Six short supports hold up each pallet frame; two frames per cell make 2,400 supports a year. Each stands under a side beam, a channel with a 55 mm wide underside, 280 mm above the floor. At worst it carries 4.6 kN downward, and 1.2 kN along the beam when a loaded deck hits its stops. An 8 mm foot plate with one M12 floor anchor, 31.5 mm outside the beam's inner face, must find room within the support's outline. The anchor is tightened from outside the frame. Bracing plates, 8 mm thick, meet the support on both sides, in line with the beam's web.

With this many to make, each should be one square saw cut at either end and nothing more. A 280 mm length of UPN 120 channel does it. A plain 120 × 55 mm channel with 8 mm walls throughout and square inner corners isn't a stock section. UPN 120 is, with a 7 mm web, tapered flanges 9 mm thick at mid-width, and about the same area. At the web its flanges stand 98.7 mm apart, so the foot plate, still drawn 104 mm wide, doesn't go in. Before any are made, its designer must narrow it to 98 mm, with 10 mm cut off its two corners at the web to clear the rounded roots.

Strength is no issue. The load gives 4,600 / 1,700 = 2.7 MPa, and the 1.2 kN push bends the leg's 120 mm width to about 6 MPa. What counts is how it fits. The 55 mm depth matches the beam above, so web stands under web and the load runs straight down. The back corners offer a line for the bracing plates.

The open side faces outward. The foot plate lies between the flanges, and a spanner reaches the anchor from the aisle or, in the row that faces the other frame, from above through the 215 mm gap between the two. A closed box section would hide the anchor or need a foot that sticks out, where people trip.

S235 is welded into the frame as sawn, and painted with it.

CAD program (FreeCAD, mm):

```python
"""Frame leg."""

import math
import FreeCAD as App
import Part
from FreeCAD import Vector

FRAME_H = 400
CHANNEL = (120, 55, 7)  # UPN 120: width, height of the flanges, web
FLANGE_T, FLANGE_SLOPE, ROOT_R, TOE_R = 9, 0.08, 9, 4.5  # the flanges' thickness at half their height, their taper, and their inner radii


def outline(points):
    """A face from its corners; a third number is the corner's radius."""
    ends = []
    for before, here, after in zip(points[-1:] + points[:-1], points, points[1:] + points[:1]):
        p = Vector(here[0], here[1], 0)
        if len(here) < 3:
            ends.append((p,))
            continue
        a = (Vector(before[0], before[1], 0) - p).normalize()
        b = (Vector(after[0], after[1], 0) - p).normalize()
        half = math.acos(a.dot(b)) / 2
        run = here[2] / math.tan(half)
        middle = (a + b).normalize() * (here[2] / math.sin(half) - here[2])
        ends.append((p + a * run, p + middle, p + b * run))
    return joined(ends)


def joined(ends):
    """A face from points and three-point arcs, with straight lines between them."""
    edges = []
    for here, after in zip(ends, ends[1:] + ends[:1]):
        if len(here) == 3:
            edges.append(Part.Arc(*here).toShape())
        edges.append(Part.makeLine(here[-1], after[0]))
    return Part.Face(Part.Wire(edges))


FRAME_LEG_H = FRAME_H - CHANNEL[0]
length = FRAME_LEG_H

width, height, wall = CHANNEL
root, toe = (width / 2 - FLANGE_T + FLANGE_SLOPE * (y - height / 2) for y in (wall, height))  # from the middle to a flange's inner face
beam = outline([(-width / 2, 0), (width / 2, 0), (width / 2, height), (toe, height, TOE_R), (root, wall, ROOT_R),
                (-root, wall, ROOT_R), (-toe, height, TOE_R), (-width / 2, height)]).extrude(Vector(0, 0, length))

result = beam
Part.show(result)
```
